This body joins a robot's forearm to its bending wrist joint and houses the joint's bevel gears. Datum: where the forearm axis x (positive toward the tool) crosses the bend axis y.

- Forearm face x = −160: flange 126 mm, recess 84 mm and 5 mm deep; twelve M8 on 106 mm, tapped here; one 8 mm pin.
- Input sleeve, fitted from the forearm: spigot 56 mm, reaching x = −46; flange 76 mm seated at x = −149; four M4 on 66 mm.
- Reducer face y = −48: spigot 76 mm, 4 mm long; eight M8 on 125 mm with heads on this part; one 8 mm pin.
- Bearing sleeve on y = 38: spigot 40 mm, reaching y = 26; four M4 on 50 mm.
- Bevel gears 55 mm across mesh at the datum, in grease.
- Zero of the bend joint: a 6 mm gauge pin enters the rim of the reducer's disc 6 mm deep, at x = 0, y = −39, from the −z side.
- The moving fork swings ±125° and leaves the neck y −41 to 40, z ±36. Round the bend axis it leaves disc, screw heads and drum a radius of 77 mm up to y = −14, and the drum 50 mm from there on.
- Peak 900 N m. IP67. 150 a year.

The neck has to pass the fork and still swallow a 56 mm sleeve. That leaves little wall, so the strength has to come from the shape. It is an A356 sand casting, cored along both axes and milled in three set-ups.

The neck is 74 × 68 mm with 12 mm corners. It clears the fork by 2 mm in z and about 3 mm in y. Round the 58 mm hollow the thinner flats are 5 mm thick, or 3.5 mm in the shallow side pockets, and most of the metal lies in the corners. At 900 N m the bending stress is about 27 MPa.

A drum of 96 mm round the bend axis holds the bevels. At one end it widens to a 148 mm disc, 18 mm thick, for the reducer. At the other a 14 mm roof gives the M4 screws their thread.

The input sleeve's bore is guided over 74 mm, which holds the gear's axis true. Two plugged holes in the drum serve for grease.

The model, in CadQuery:

```python
"""Wrist body."""

import math
import cadquery as cq

FOREARM = 1016
PLAY = 0.04
DOWEL, GAUGE_PIN = 8, 6
LEAD = 0.8
M4_PITCH, M4_DRILL = 0.7, 3.3
M8_CLEARANCE = 9
POINT = 0.3  # a 118 degree drill's point, in diameters


def polar(radius, angle):
    return radius * math.cos(math.radians(angle)), radius * math.sin(math.radians(angle))


def arcs_of(middles, count, step, diameter):
    """Groups of holes on one circle."""
    return [polar(diameter / 2, middle + step * (k - (count - 1) / 2)) for middle in middles for k in range(count)]


def rounded(x, width, height, radius):
    """A rectangle across the x axis, with rounded corners."""
    y, z = width / 2, height / 2
    wire = cq.Wire.makePolygon([cq.Vector(x, -y, -z), cq.Vector(x, y, -z), cq.Vector(x, y, z), cq.Vector(x, -y, z)], close=True)
    return wire.fillet2D(radius, wire.Vertices())


def turned(axis, profile):
    """A solid of revolution about the x or y axis from (diameter, place along the axis) corners."""
    if axis == "X":
        return cq.Workplane("XY").polyline([(along, d / 2) for d, along in profile]).close().revolve(360, (0, 0), (1, 0))
    return cq.Workplane("XY").polyline([(d / 2, along) for d, along in profile]).close().revolve(360, (0, 0), (0, 1))


def steps(start, *lengths):
    """One side of a stepped profile: from start, each diameter to its end."""
    corners = []
    for diameter, end in lengths:
        corners += [(diameter, start), (diameter, end)]
        start = end
    return corners


def seat(axis, diameter, mouth, floor):
    """A bore with a lead-in at its mouth."""
    lead = math.copysign(LEAD, floor - mouth)
    return turned(axis, [(0, mouth), (diameter + 2 * LEAD, mouth), (diameter, mouth + lead), (diameter, floor), (0, floor)])


def drilled(places, diameter, depth, thread=0, thread_depth=0):
    """Drilled holes along a workplane's normal, from its points; with thread, tapped that deep."""
    corners = [(0, 0)]
    if thread:
        corners += [(thread / 2, 0), (thread / 2, thread_depth)]
    corners += [(diameter / 2, thread_depth), (diameter / 2, depth), (0, depth + POINT * diameter)]
    hole = cq.Workplane("XZ").polyline(corners).close().revolve(360, (0, 0), (0, 1)).val()
    return places.eachpoint(lambda place: hole.moved(place), True)


PLUG, PLUG_PITCH = 8, 1  # DIN 906, as long as it is thick
SPIGOT_LENGTH = 5
TUBE = 126
WRIST_JOINT = 856
WRIST_SPIGOT = 84
BODY_START, BODY_FLANGE = WRIST_JOINT - FOREARM, 25
NECK_ROWS = [(-136, 88, 88, 40), (-122, 78, 68, 20), (-106, 74, 68, 12), (-20, 74, 68, 12)]  # x, width, height, corner
NECK_POCKETS, NECK_POCKET_DEPTH = [(-119, -92, 44), (-82, -42, 36)], 1.5  # on both sides, with a rib between
BODY_DRUM, BODY_ROOM, BODY_SIDE, BODY_DISC, DISC_FACE, DISC_THICK = 96, 76, 38, 148, -48, 18
INPUT_SPIGOT, INPUT_GUIDED, INPUT_FLOOR, INPUT_FLANGE, INPUT_END, INPUT_CORE = 56, 75, 149, 76, 155.5, 50
SLEEVE_SPIGOT = 40
BODY_CEILING = 24
INPUT_SLEEVE_THREAD = math.ceil(16 - (INPUT_END - INPUT_FLOOR) + 2 * M4_PITCH)


def body_room():
    room = turned("Y", [(0, DISC_FACE - 5), (BODY_ROOM - 4, DISC_FACE - 5), (BODY_ROOM - 4, 20), (BODY_ROOM - 14, BODY_CEILING),
                        (SLEEVE_SPIGOT - 5, BODY_CEILING), (SLEEVE_SPIGOT - 5, BODY_SIDE + 5), (0, BODY_SIDE + 5)])
    return room.union(turned("X", [(0, BODY_START - 10), *steps(BODY_START - 10, (INPUT_CORE, -INPUT_GUIDED), (INPUT_SPIGOT + 2, -5)), (0, -5)]))


def body_outside():
    body = turned("X", [(0, BODY_START - SPIGOT_LENGTH + 1),
                        *steps(BODY_START - SPIGOT_LENGTH + 1, (WRIST_SPIGOT - PLAY, BODY_START), (TUBE, BODY_START + BODY_FLANGE - 2)),
                        (TUBE - 4, BODY_START + BODY_FLANGE), (0, BODY_START + BODY_FLANGE)])
    body = body.union(cq.Workplane(obj=cq.Solid.makeLoft([rounded(*row) for row in NECK_ROWS], True)))
    floor, top = NECK_ROWS[-1][2] / 2 - NECK_POCKET_DEPTH, NECK_ROWS[0][2] / 2
    for x0, x1, width in NECK_POCKETS:
        pocket = (
            cq.Workplane("XY", origin=((x0 + x1) / 2, 0, floor))
            .rect(x1 - x0, width)
            .extrude(top - floor)
            .edges("|Z")
            .fillet(6)
        )
        body = body.cut(pocket).cut(pocket.mirror("XY"))
    return body.union(turned("Y", [(0, DISC_FACE), (BODY_DISC, DISC_FACE), (BODY_DISC, DISC_FACE + DISC_THICK - 2), (BODY_DISC - 4, DISC_FACE + DISC_THICK),
                                   (BODY_DRUM + 6, DISC_FACE + DISC_THICK), (BODY_DRUM, DISC_FACE + DISC_THICK + 3),
                                   (BODY_DRUM, BODY_SIDE - 3), (BODY_DRUM - 6, BODY_SIDE), (0, BODY_SIDE)]))


wrist_face = cq.Workplane("YZ", origin=(BODY_START, 0, 0))
input_face = cq.Workplane("YZ", origin=(-INPUT_FLOOR, 0, 0))
disc_face = cq.Workplane("XZ", origin=(0, DISC_FACE, 0))
sleeve_face = cq.Workplane("XZ", origin=(0, BODY_SIDE, 0))

wrist_screws = wrist_face.pushPoints(arcs_of((45, 135, 225, 315), 3, 18, 106)).circle(8 / 2).extrude(BODY_FLANGE)
input_sleeve_screws = drilled(input_face.polarArray(66 / 2, 45, 360, 4), M4_DRILL, INPUT_SLEEVE_THREAD + 2 * M4_PITCH, 4, INPUT_SLEEVE_THREAD)
sleeve_screws = sleeve_face.polarArray(50 / 2, 45, 360, 4).circle(4 / 2).extrude(BODY_SIDE - BODY_CEILING)
j5_carrier_screws = disc_face.pushPoints(arcs_of((90, 270), 4, 14, 125)).circle(M8_CLEARANCE / 2).extrude(-DISC_THICK)

wrist_pin = drilled(cq.Workplane("YZ", origin=(BODY_START, 53, 0)), DOWEL, 9)
j5_carrier_pin = drilled(cq.Workplane("ZX", origin=(62.5, DISC_FACE, 0)), DOWEL, 9)
gauge_hole = drilled(cq.Workplane("XY", origin=(0, DISC_FACE + DISC_THICK / 2, -BODY_DISC / 2)), GAUGE_PIN, GAUGE_PIN)

body = (
    body_outside()
    .cut(body_room())
    .cut(cq.Workplane("YZ", origin=(BODY_START - SPIGOT_LENGTH, 0, 0)).circle((INPUT_FLANGE + 1) / 2).extrude(-INPUT_FLOOR - BODY_START + SPIGOT_LENGTH))
    .cut(seat("X", INPUT_SPIGOT, -INPUT_FLOOR, -INPUT_GUIDED))
    .cut(seat("Y", BODY_ROOM, DISC_FACE, DISC_FACE + SPIGOT_LENGTH))
    .cut(seat("Y", SLEEVE_SPIGOT, BODY_SIDE, BODY_CEILING))
    .cut(j5_carrier_screws)
    .cut(wrist_screws)
    .cut(input_sleeve_screws)
    .cut(sleeve_screws)
)

# For the flush plugs of a grease room.
for angle in (45, 135):
    z, x = polar(1, angle)
    plug_face = cq.Plane(origin=(x * BODY_DRUM / 2, -10, z * BODY_DRUM / 2), xDir=(0, 1, 0), normal=(-x, 0, -z))
    body = body.cut(drilled(cq.Workplane(plug_face), PLUG - PLUG_PITCH, 13, PLUG, PLUG + 3))

body = body.cut(wrist_pin).cut(j5_carrier_pin).cut(gauge_hole)

result = body
```
